A servo motor's rotor has a core with magnets bonded round it. At each end of the core a ring closes off the magnets and offers metal that can be drilled away to balance the rotor.

- Shaft seat: 20.04 mm in diameter.
- Core end: 33.4 mm in diameter; the magnets round it reach 39.4 mm. The ring must back the magnets' ends.
- A glass bandage, wound afterwards, ends level with the core, so its tape must not meet a step.
- At the front end a fixed hub stands 6.5 mm from the core.
- The ring must not lead the magnets' flux from pole to pole.
- Speed up to 7,000 rpm.
- 3,000 a year.

Magnetic steel would short-circuit the magnets' ends, so the ring is brass C360. It is non-magnetic, heavy for its size and easy to drill. It is turned and bored in one chucking, which keeps bore and rim concentric, then parted off and faced.

The outside is 39.4 mm, level with the magnets, so it backs their ends up to its own chamfer, and the bandage finds no step. The 20 mm bore presses onto the seat with 0.04 mm of interference.

A thickness of 5 mm leaves 1.5 mm to the fixed hub. It is also enough for balancing: a hole 3 mm wide and 3 mm deep removes 21 mm³, or 0.18 g, which at a radius of 16 mm corrects 2.9 g mm.

Both ends are chamfered alike, 0.5 mm outside and 0.3 mm in the bore. The ring therefore starts easily on the shaft, and it fits either end of the rotor, either way round.

CAD program (build123d, mm):

```python
"""Balance ring."""

from build123d import *

LEAD_IN = 0.5
CORE_SEAT = 20
MAGNET_D = 39.4
RING_T = 5


def rounded_outline(points):
    """A face inside (x, y) and (x, y, corner radius) points."""
    with BuildSketch() as outline:
        with BuildLine():
            Polyline(*[p[:2] for p in points], close=True)
        make_face()
        for x, y, radius in (p for p in points if len(p) == 3):
            fillet(outline.vertices().sort_by_distance((x, y, 0))[0], radius)
    return outline.sketch


def lathe_section(outline, plane=Plane.XZ):
    """Half section inside (diameter, z) and (diameter, z, corner radius) points, to be revolved."""
    return plane * rounded_outline([(d / 2, *rest) for d, *rest in outline])


RING_OUTSIDE = [(MAGNET_D - 2 * LEAD_IN, RING_T), (MAGNET_D, RING_T - LEAD_IN), (MAGNET_D, LEAD_IN), (MAGNET_D - 2 * LEAD_IN, 0)]
RING_INSIDE = [(CORE_SEAT + 0.6, RING_T), (CORE_SEAT, RING_T - 0.3), (CORE_SEAT, 0.3), (CORE_SEAT + 0.6, 0)]

with BuildPart() as ring:
    revolve(lathe_section(RING_OUTSIDE + RING_INSIDE[::-1]), Axis.Z)

result = ring.part
```
